In each driven digit of a prosthetic hand, one cord from the palm turns a drum on the knuckle pin, and a second cord goes on from the drum to the fingertip. Design the drum.

Datum: the pin's axis and the middle plane between two faces 14.6 mm apart; x points to the fingertip, z to the grip side. The drum turns on a needle bush, 8 mm outside and 8 mm long, centred on the middle plane. The cords are 1.5 mm thick and run at 6.9 mm radius, in planes at y = −0.5 (from the palm) and y = −3.5 (to the tip). Both meet the drum on the grip side. Each ends in a spliced eye that needs 0.55 mm of space under whatever holds it.

A brake band, 7.55 mm in inside radius, grips the drum from y = 0.9 to 6.8. The drum turns 140°. Each cord pulls 643 N, and 1,030 N at overload. The cords are renewed yearly. Three per hand, 300 a year.

The drum is turned from 7075-T6, 15 mm across and 14.2 mm wide, which leaves 0.2 mm at each side. 

Two round-bottomed grooves, 1.6 mm wide, carry the cords at 6.9 mm. The rest of the width stays plain for the band. The bush is pressed into a 7.97 mm bore against a shoulder, which centres it.

One 1.5 mm hardened dowel, 10 mm long and 6 mm behind the axis, passes through both eyes. It starts flush with the end face at y = −7.1, so that it bears in the drum beyond both grooves, and a retaining compound that can be undone keeps it from sliding out of an eye. Its 1.55 mm hole runs right through, so the dowel can be pushed out when the cords are renewed. At the back, each cord keeps at least 90° of wrap over the whole turn. Under the dowel each groove dips to 4.7 mm radius, which gives the eye its 0.55 mm and still leaves 0.7 mm of metal over the bush. Ramps lead out of the dip both ways, and tumbling smooths the edges that the cords touch.

The part in build123d (millimetres):

```python
"""Drum. The origin is on the axis, in the end face at the brief's y = -7.1: z runs along the brief's y, x to the fingertip, and y away from the grip side."""

import math
from collections import namedtuple
from build123d import *

X = Vector(1, 0, 0)
Z = Vector(0, 0, 1)
Bore = namedtuple("Bore", "at along d depth kind sink pitch", defaults=("drill", 0, 0))
Round = namedtuple("Round", "steps grooves bores thread edge", defaults=((), (), None, 0.3))
Sheave = namedtuple("Sheave", "z width root")  # a groove with a round bottom
COARSE = {1.6: 0.35, 2: 0.4, 2.5: 0.45, 3: 0.5, 4: 0.7}
RUN_OUT = 0.8
LEAD_ANGLE = 30
CABLE, CABLE_GROOVE = 1.5, 1.6  # renewed at the yearly service
EYE_GAP, RAMP_ANGLE, RAMP_SUNK = 0.55, 60, 0.05  # under the pin for an eye the groove dips, and ramps up again both ways


def sheave(z, cable_r):
    return Sheave(z - CABLE_GROOVE / 2, CABLE_GROOVE, 2 * cable_r - CABLE)


DRUM_D = 15
DRUM_W = 14.2
CABLE_R = 6.9
MAIN_Y = -0.5
SECOND_Y = -3.5
NEEDLE_BUSH = (4, 8, 8)  # HK 0408, pressed in against a shoulder
DRUM = Round([(DRUM_D, DRUM_W)],
             [sheave(DRUM_W / 2 + y, CABLE_R) for y in (SECOND_Y, MAIN_Y)],
             [Bore(Z * DRUM_W, -Z, 7.97, (DRUM_W + NEEDLE_BUSH[2]) / 2 - 0.5, "bore", 8.6), Bore(Z * DRUM_W, -Z, 6, DRUM_W + 0.5)])
DRUM_PIN_AT = Vector(-6, 0, 0)
KEY_PIN = (1.5, 5)  # only the diameter is used here; the drum's dowel is 10 long
KEY_SEAT = 1.55
DRUM_HOLES = [Bore(DRUM_PIN_AT, Z, KEY_SEAT, DRUM_W + 0.3)]  # right through, so that the pin can be pushed out
PLUG_L = {2.5: 2.5, 3: 3, 4: 4}
PLUG_SUNK = {2.5: 0, 3: 1, 4: 0}


def polar(r, degrees):
    return r * math.cos(math.radians(degrees)), r * math.sin(math.radians(degrees))


def outline(points):
    """A face through the points, whichever way round they run."""
    face = Face(Wire.make_polygon([Vector(*p) for p in points]))
    return face if face.normal_at().Z > 0 else -face


def cuts(hole):
    """The tools that make a hole, in turn: (tool, diameter, depth at full diameter)."""
    pitch = hole.pitch or COARSE.get(hole.d)
    pilot = round(round(hole.d, 1) - (0.15 if hole.d < 13 else 0.25), 2)
    if hole.kind == "plug":
        return [("drill", round(hole.d - pitch, 2), hole.depth), ("tap", hole.d, PLUG_SUNK[hole.d] + PLUG_L[hole.d] + 5 * pitch)]
    if hole.kind == "tap":
        return [("drill", round(hole.d - pitch, 2), hole.depth + (RUN_OUT if hole.pitch else 1.6 * pitch)), ("tap", hole.d, hole.depth)]
    if hole.kind in ("ream", "bore"):
        return [("drill" if hole.kind == "ream" else "flat", pilot, hole.depth + 0.5), ("ream", hole.d, hole.depth)]
    if hole.kind == "seat":
        return [("flat", round(hole.d, 1) - 0.5, hole.depth + 0.5), ("ream", hole.d, hole.depth)]
    return [(hole.kind, hole.d, hole.depth)]


def recess_edge(hole):
    """(radius, depth) along an undercut: 45 degrees where an O-ring leaves the bore, and a lead-in where it enters it again."""
    rise = (hole.d - hole.sink) / 2
    return [(hole.sink / 2, -rise), (hole.d / 2, 0), (hole.d / 2, hole.depth), (hole.sink / 2, hole.depth + rise / math.tan(math.radians(LEAD_ANGLE)))]


def drill(holes):
    """Takes the holes out of the piece that is being built."""
    for hole in holes:
        edge = [(0, 0)]
        for tool, d, depth in reversed(cuts(hole)):
            edge += [(d / 2, edge[-1][1]), (d / 2, depth)]
        edge.append((0, depth + (0.3 * d if tool == "drill" else 0)))
        if hole.kind == "recess":
            edge = recess_edge(hole)
            edge += [(0, edge[-1][1]), (0, edge[0][1])]
        elif hole.kind == "lead":
            edge[1] = (hole.sink / 2, 0)
        elif hole.sink:
            edge[1:2] = [(hole.sink / 2, 0), (hole.d / 2, (hole.sink - hole.d) / 2)]
        room = Solid.revolve(Plane.XZ * outline(edge), 360, Axis.Z)
        add(Plane(origin=hole.at, z_dir=hole.along) * room, mode=Mode.SUBTRACT)


def contour(piece):
    """(radius, z) along the outside of a turned piece, with its edges chamfered and without its grooves."""
    points, z = [(0, 0)], 0
    for step in piece.steps:
        points += [p for p in ((step[0] / 2, z), (step[-2] / 2, z + step[-1])) if p != points[-1]]
        z += step[-1]
    points.append((0, z))
    out = []
    for (r0, z0), (r, z), (r1, z1) in zip(points, points[1:], points[2:]):
        rising, falling = z0 == z and r0 < r == r1, z1 == z and r1 < r == r0
        shoulder = r - (r0 if rising else r1)
        c = 0 if z1 - z0 <= 2 * piece.edge else shoulder if shoulder < piece.edge + 0.25 else piece.edge
        out += [(r - c, z), (r, z + c)] if rising and c else [(r, z - c), (r - c, z)] if falling and c else [(r, z)]
    return [p for k, p in enumerate(out) if k == 0 or math.dist(p, out[k - 1]) > 1e-6]


def half_section(piece):
    edge = contour(piece)
    with BuildSketch(Plane.XZ) as half:
        add(outline([(0, 0), *edge, (0, edge[-1][1])]))
        for groove in piece.grooves:
            z, width, root = groove
            with Locations((root / 2, z)):
                (SlotOverall if isinstance(groove, Sheave) else Rectangle)(max(r for r, _ in edge), width, align=Align.MIN, mode=Mode.SUBTRACT)
    return half.sketch


def turned(piece, holes=()):
    with BuildPart() as part:
        revolve(half_section(piece), Axis.Z)
        drill([*piece.bores, *holes])
    return part.part


def dip(groove, pin_at):
    """A groove's floor under the pin for an eye: the points along ramp, blend, flat, blend and ramp, and the blends' radius."""
    floor, ramp = pin_at.length - KEY_PIN[0] / 2 - EYE_GAP, groove.root / 2 - RAMP_SUNK
    out = Vector(*polar(1, RAMP_ANGLE))
    blend = (floor - ramp * out.X) / (1 - out.X)
    half = [out * ramp + out.rotate(Axis.Z, 90) * ramp, out * ramp, out * (ramp - blend) + X * blend]
    turn = math.degrees(math.atan2(-pin_at.Z, pin_at.X))
    return [p.rotate(Axis.Z, turn) for p in (*half, *(Vector(p.X, -p.Y) for p in half[::-1]))], blend


piece = DRUM
holes = DRUM_HOLES
pin_at = DRUM_PIN_AT

with BuildPart() as part:
    add(turned(piece, holes))
    for groove in piece.grooves:
        (a, b, c, d, e, f), blend = dip(groove, pin_at)
        with BuildSketch(Plane.XY.offset(groove.z)):
            with BuildLine():
                Polyline(e, f, 2 * f, 3 * d, 3 * c, 2 * a, a, b)
                RadiusArc(b, c, blend)
                Line(c, d)
                RadiusArc(d, e, blend)
            make_face()
        extrude(amount=groove.width, dir=Z, mode=Mode.SUBTRACT)

result = part.part
```
